- Carries and insulates the coil that releases a 24 V holding brake.
- Seat: a ring groove in a steel magnet body, 25 mm inside, 41 mm outside and 17.5 mm deep, measured from the pole face. The bobbin is potted in it. A slot 4 mm wide, as deep as the groove, lets the coil's wires out through the body's outer wall.
- A steel armature closes on the pole face and must not touch the bobbin.
- Coil: 1,650 turns of 0.224 mm enamelled wire, wound on the bobbin before it goes in. It gives off 7.6 W.
- About 110 °C, all day.
- Needed: 20,000 a year.

Every millimetre of plastic costs turns, so the walls are as thin as will mould and still bear the winding. Glass-filled PBT stays stiff at 110 °C and insulates; it is injection moulded.

The bobbin is 17 mm long in a groove of 17.5 mm, so against the groove's floor it lies 0.5 mm below the pole face. All round it has 0.1 mm of play.

The core is 1 mm thick. The end walls are 0.9 mm at the rim and 1.1 mm at the root. That leaves a window 6.8 mm deep and 14.8 mm long, about 100 mm². The copper alone takes 1,650 × 0.0394 = 65 mm², so the wire must be laid in neat layers.

A winding space between two end walls cannot leave a mould along the axis. The mould parts through the axis instead, and the end walls' taper is its draft. Two slides form the bore and meet in the middle, where it is narrowest.

The part in build123d (millimetres):

```python
"""Brake bobbin. z = 0 is its end toward the pole face, 0.5 mm below that face; Z points into the groove."""

from build123d import *

GROOVE_ID = 25
GROOVE_OD = 41
GROOVE_DEPTH = 17.5
BOBBIN_L, BOBBIN_WALL, BOBBIN_PLAY = GROOVE_DEPTH - 0.5, 0.9, 0.1


def outline(points, plane=Plane.XY):
    """A polygon; a point (u, v, "C", size) is chamfered, and (u, v, "R", size) is rounded."""
    with BuildSketch(plane) as sketch:
        Polygon(*[point[:2] for point in points], align=None)
        for u, v, *corner in points:
            if corner:
                (fillet if corner[0] == "R" else chamfer)(sketch.vertices().sort_by_distance((u, v, 0))[0], corner[1])
    return sketch.sketch


def half_section(points):
    """The (radius, z) outline of a round piece."""
    return outline(points, Plane.XZ)


BOBBIN_IN, BOBBIN_OUT = GROOVE_ID / 2 + BOBBIN_PLAY, GROOVE_OD / 2 - BOBBIN_PLAY
BOBBIN_CORE, BOBBIN_ROOT = BOBBIN_IN + BOBBIN_WALL + 0.1, BOBBIN_WALL + 0.2

with BuildPart() as bobbin:
    revolve(half_section([(BOBBIN_IN + 0.06, 0), (BOBBIN_OUT, 0), (BOBBIN_OUT, BOBBIN_WALL), (BOBBIN_CORE, BOBBIN_ROOT), (BOBBIN_CORE, BOBBIN_L - BOBBIN_ROOT),
                          (BOBBIN_OUT, BOBBIN_L - BOBBIN_WALL), (BOBBIN_OUT, BOBBIN_L), (BOBBIN_IN + 0.06, BOBBIN_L), (BOBBIN_IN, BOBBIN_L / 2)]), Axis.Z)

result = bobbin.part
```
